Crews swap cameras on a sewer crawler by hand, in wet gloves. This ring clamps the camera to its socket. Distances are in mm ahead of the housing's face, on the socket's axis.
- Socket sleeve, which the ring turns on: 30 across up to 7.2, then a head 32 across up to 17.5. The ring goes on before the sleeve is fixed.
- Camera: three lugs, 120° apart, one of them in line with the sleeve's keyway, lie on the sleeve's end. They reach 18.5 from the axis and are under 2.8 thick; between them the flange stays within 16.5.
- Stop pin in the housing: 2.5 across, 1.8 proud, 16.6 below the axis. Turn: 60°.
- Lock: an M6 screw with a 6.8 head on its inner end, put in from inside, 11.8 ahead; its foot enters a keyway in the sleeve, 5° clockwise from the top as seen from the front.
- A 100 N push from above or below.
- Sewage; 250 a year.

The ring must pass the lugs in one position and cover them after 60°. Its mouth is a 37.4 mm circle cut by three flats, 16.7 mm from the axis, in a lip 1.7 mm thick. Behind the lip lies a 2.8 mm space for the lugs, as wide as the circle. With a 37 mm circle and flats at 16.5 mm, mouth and space would have no play: their radius would be 18.5 mm, just what the lugs reach, and the flats would stand at the flange's limit, so the camera might jam or not go in. The wider mouth and space give 0.2 mm all round and leave 1.8 mm of lip over the lugs.

A 30.1 mm bore runs on the sleeve, and an inner shoulder catches behind the sleeve's head with 0.1 mm to spare. So the ring cannot come off forwards. An arc-shaped notch in the rear face, 2.1 mm deep, runs over the stop pin and limits the turn.

For gloves the outside flares from 38.4 to 48 mm and has flutes at 30° spacing. There are eleven of them, and the lock screw takes the twelfth place. Its M6 thread is 3.3 mm long, and the inner head keeps it captive.

Stainless 316 keeps a thin lip strong in sewage. Flare and bores are turned in one chucking, so they run true. Mouth, flutes and screw hole are milled, and the ring is polished.

CAD program (build123d, mm):

```python
"""Collar. Z is the socket's axis and points to the rear from the housing's face, so places ahead of the face are negative; Y points to the lock screw."""

from math import radians, tan
from build123d import *

LEAD = 0.4  # lead-in of bores and shaft ends
DOWEL_D = 2.5
SLEEVE_FRONT = -17.5
SLEEVE_D = 30
COLLAR_FRONT, COLLAR_REAR, COLLAR_MOUTH, COLLAR_ROOT, COLLAR_RIM, COLLAR_CHAMFER, COLLAR_FLARE = -22, -0.1, 48, 38.4, 1, 0.5, 90
COLLAR_BORE, COLLAR_ROOM, COLLAR_FLAT, COLLAR_LIP, COLLAR_SHOULDER, COLLAR_PLAY = 37.4, 35, 16.7, 1.7, -7.1, 0.1  # three-lug bayonet, 0.2 clear of the camera's lugs and flange
FLUTES, FLUTE_R, FLUTE_CENTRE, FLUTE_X = 12, 6, 25.4, -13.2
COLLAR_TURN, COLLAR_RANGE = 5, 60  # clockwise as seen from the front: from the place drawn here to shut, and from shut to open
STOP_NOTCH_R = 18
STOP_NOTCH_DEEP = 2.1
GRUB_X = -11.8
GRUB_RECESS = 8
GRUB_RECESS_R = 20.8
UP = (Align.CENTER, Align.CENTER, Align.MIN)


def bore(at, along, d, depth, lead=0.0, point=False):
    """A hole from a face, with a lead-in and, if blind and drilled, the drill's point."""
    with Locations(Plane(at, z_dir=along)):
        Cylinder(d / 2, depth, align=UP, mode=Mode.SUBTRACT)
        if lead:
            Cone(d / 2 + lead, d / 2, lead, align=UP, mode=Mode.SUBTRACT)
        if point:
            with Locations((0, 0, depth)):
                Cone(d / 2, 0, d / 2 * tan(radians(20)), align=UP, mode=Mode.SUBTRACT)


def collar_profile():
    mouth, root, running = COLLAR_MOUTH / 2, COLLAR_ROOT / 2, (SLEEVE_D + COLLAR_PLAY) / 2
    lip = COLLAR_FRONT + COLLAR_LIP
    return [(COLLAR_FLAT, COLLAR_FRONT), (mouth - COLLAR_CHAMFER, COLLAR_FRONT), (mouth, COLLAR_FRONT + COLLAR_CHAMFER), (mouth, COLLAR_FRONT + COLLAR_RIM),
            (root, COLLAR_REAR - COLLAR_CHAMFER), (root - COLLAR_CHAMFER, COLLAR_REAR), (running, COLLAR_REAR), (running, COLLAR_SHOULDER + LEAD), (running + LEAD, COLLAR_SHOULDER),
            (COLLAR_ROOM / 2, COLLAR_SHOULDER), (COLLAR_ROOM / 2, SLEEVE_FRONT), (COLLAR_BORE / 2, SLEEVE_FRONT), (COLLAR_BORE / 2, lip), (COLLAR_FLAT, lip)]


def bayonet_outline():
    """The collar's mouth: a circle with three flats, which close over the camera's lugs."""
    with BuildSketch() as mouth:
        Circle(COLLAR_BORE / 2)
        RegularPolygon(COLLAR_FLAT, 3, major_radius=False, rotation=-90, mode=Mode.INTERSECT)
    return mouth.sketch


def stop_notch():
    """The arc in which the housing's stop pin runs."""
    start, r = 270 - COLLAR_TURN - COLLAR_RANGE, DOWEL_D / 2
    with BuildSketch() as notch:
        for k, turn in enumerate((start, start + COLLAR_RANGE)):
            with Locations(Rot(0, 0, turn) * Pos(STOP_NOTCH_R - 3, 0)):
                RectangleRounded(6, 2 * r + 0.1, r)
        with BuildLine():
            rim = CenterArc((0, 0), STOP_NOTCH_R, start, COLLAR_RANGE)
            Polyline(rim @ 1, (0, 0), rim @ 0)
        make_face()
    return notch.sketch


with BuildPart() as flute:
    with Locations((0, FLUTE_CENTRE, FLUTE_X)):
        Sphere(FLUTE_R, rotation=(0, 0, 90))
        Cylinder(FLUTE_R, -FLUTE_X, rotation=(0, 0, 90), align=UP)
with BuildPart() as collar:
    profile = collar_profile()
    with BuildSketch(Plane.XZ):
        with BuildLine():
            Polyline(*profile[4:], *profile[:4])
            RadiusArc(profile[3], profile[4], COLLAR_FLARE)
        make_face()
    revolve(axis=Axis.Z)
    extrude(Plane.XY.offset(COLLAR_FRONT) * bayonet_outline(), amount=COLLAR_LIP, mode=Mode.SUBTRACT)
    # The lock screw stands in place of one flute
    with PolarLocations(0, FLUTES - 1, 360 / FLUTES, 360 - 360 / FLUTES):
        add(flute.part, mode=Mode.SUBTRACT)
    bore((0, 0, GRUB_X), (0, 1, 0), 6, COLLAR_MOUTH)
    bore((0, GRUB_RECESS_R, GRUB_X), (0, 1, 0), GRUB_RECESS, COLLAR_MOUTH)
    extrude(Plane.XY.offset(COLLAR_REAR) * stop_notch(), amount=STOP_NOTCH_DEEP, dir=(0, 0, -1), mode=Mode.SUBTRACT)

result = collar.part
```
